The last spur stage of a robot wrist's bend axis ends in this gear, which drives a reducer's input shaft.

From the shaft's shoulder, positive toward the cover:
- Shaft: 25 diameter, 22 long, key 8×7×20, with an M8 thread in its end.
- Pinion: module 2, 17 teeth, axis 114 mm away, teeth from −1 to 15.
- Behind the gear, nine M10 cap screws lie on a 98 circle in three groups, their heads reaching −3. A key must reach them with the gear in place.
- Cover: inner face at 25 within 86 mm of the axis, and at 16 beyond 89 mm.
- Housing wall: 106 mm from the axis.
- Torque 108 N m at peak, reversing, at about 500 rpm, in grease.
- The gear must not work loose, and must come off without a blow on the bearings.
- 1,200 a year.

Centre distance and module fix the teeth: 2 × 114 / 2 − 17 = 97. The rim is 14 wide, inside the pinion's 16, and stands 2 mm off the cover. At 108 N m the tooth force is 108 / 0.097 = 1.1 kN, about 90 MPa at the tooth root.

The drive reverses all day, so the bore is 24.97 on a 25 mm shaft, with a key as well. A screw in the shaft's end draws the gear on cold. The hub, 42 across, uses the full 22 mm of shaft and stays 3 mm under the cover.

A tight gear needs a way off: two M8 threads on a 70 circle take a bridge puller. Two 18 mm holes on the 98 circle let a key through to the reducer's screws, one after another as the gear is turned.

It is 16MnCr5, turned, hobbed, broached, case hardened and ground.

The model, in CadQuery:

```python
"""Cheek gear. z runs toward the cover, and the shaft's shoulder is at z = 116."""

import math
import cadquery as cq

KEY_WIDTH, KEY_HEIGHT, KEY_SUNK = 8, 7, 4  # DIN 6885 A
MODULE, TEETH, WIDTH = 2, 97, 14
BACKLASH = 0.05
EDGE = 0.5  # chamfer on every turned edge
CHEEK_FACE = 132
CHEEK_FLOOR = 114
PRESSURE_ANGLE = math.radians(20)
CHEEK_PLANE = CHEEK_FLOOR + 2
CHEEK_HUB = CHEEK_FACE + 6
HUB_D = 42
BORE_D = 25 - 0.03  # a tight hub is twice its ground bore's tolerance under the shaft's size


def polar(radius, angle):
    return radius * math.cos(math.radians(angle)), radius * math.sin(math.radians(angle))


def half_tooth(module, teeth, radius, backlash=BACKLASH):
    """Half the angle, in radians, that an involute tooth spans at a radius."""
    pitch = module * teeth / 2
    roll = math.acos(min(pitch * math.cos(PRESSURE_ANGLE) / radius, 1))
    return (math.pi * module / 2 - backlash) / (2 * pitch) + math.tan(PRESSURE_ANGLE) - PRESSURE_ANGLE - math.tan(roll) + roll


def keyway_top(bore_d):
    return round(bore_d / 2 - KEY_SUNK + KEY_HEIGHT + 0.3, 1)


def toothed(m, count, width, start):
    """A solid disc with the gear's teeth, from z = start."""
    pitch = m * count / 2
    root, flank = pitch - 1.25 * m, max(pitch - 0.85 * m, pitch * math.cos(PRESSURE_ANGLE) + 0.02)

    def gap(r):
        return 180 / count - math.degrees(half_tooth(m, count, r))

    side = [(root, math.degrees(0.15 * m / pitch)), ((2 * root + flank) / 3, 0.8 * gap(flank))]
    side += [(r, gap(r)) for r in (flank, pitch, pitch + m)]
    outline = cq.Workplane("XY", origin=(0, 0, start))
    for k in range(count):
        a, b = ([polar(r, 360 * (k + 0.5) / count + s * t) for r, t in side] for s in (-1, 1))
        outline = outline.lineTo(*a[4]) if k else outline.moveTo(*a[4])
        outline = (
            outline.threePointArc(a[3], a[2])
            .threePointArc(a[1], a[0])
            .lineTo(*b[0])
            .threePointArc(b[1], b[2])
            .threePointArc(b[3], b[4])
        )
    return outline.close().extrude(width, combine=False)


def make_cheek_gear():
    hub = (
        cq.Workplane("XY", origin=(0, 0, CHEEK_PLANE))
        .circle(HUB_D / 2)
        .extrude(CHEEK_HUB - CHEEK_PLANE)
        .faces(">Z")
        .edges()
        .chamfer(EDGE)
    )
    r = BORE_D / 2
    bore = (
        cq.Workplane("XZ")
        .polyline([
            (0, CHEEK_PLANE),
            (r + EDGE, CHEEK_PLANE),
            (r, CHEEK_PLANE + EDGE),
            (r, CHEEK_HUB - EDGE),
            (r + EDGE, CHEEK_HUB),
            (0, CHEEK_HUB),
        ])
        .close()
        .revolve(360, (0, 0), (0, 1))
    )
    keyway = (
        cq.Workplane("XY")
        .box(keyway_top(BORE_D), KEY_WIDTH, CHEEK_HUB - CHEEK_PLANE, centered=(False, True, False))
        .translate((0, 0, CHEEK_PLANE))
    )
    below = cq.Workplane("XY", origin=(0, 0, CHEEK_PLANE - 1))
    # puller threads
    threads = below.pushPoints([(0, 35), (0, -35)]).circle(8 / 2).extrude(WIDTH + 2)
    # access holes
    access = below.pushPoints([(49, 0), (-49, 0)]).circle(18 / 2).extrude(WIDTH + 2)
    return toothed(MODULE, TEETH, WIDTH, CHEEK_PLANE).union(hub).cut(bore).cut(keyway).cut(threads).cut(access)


result = make_cheek_gear()
```
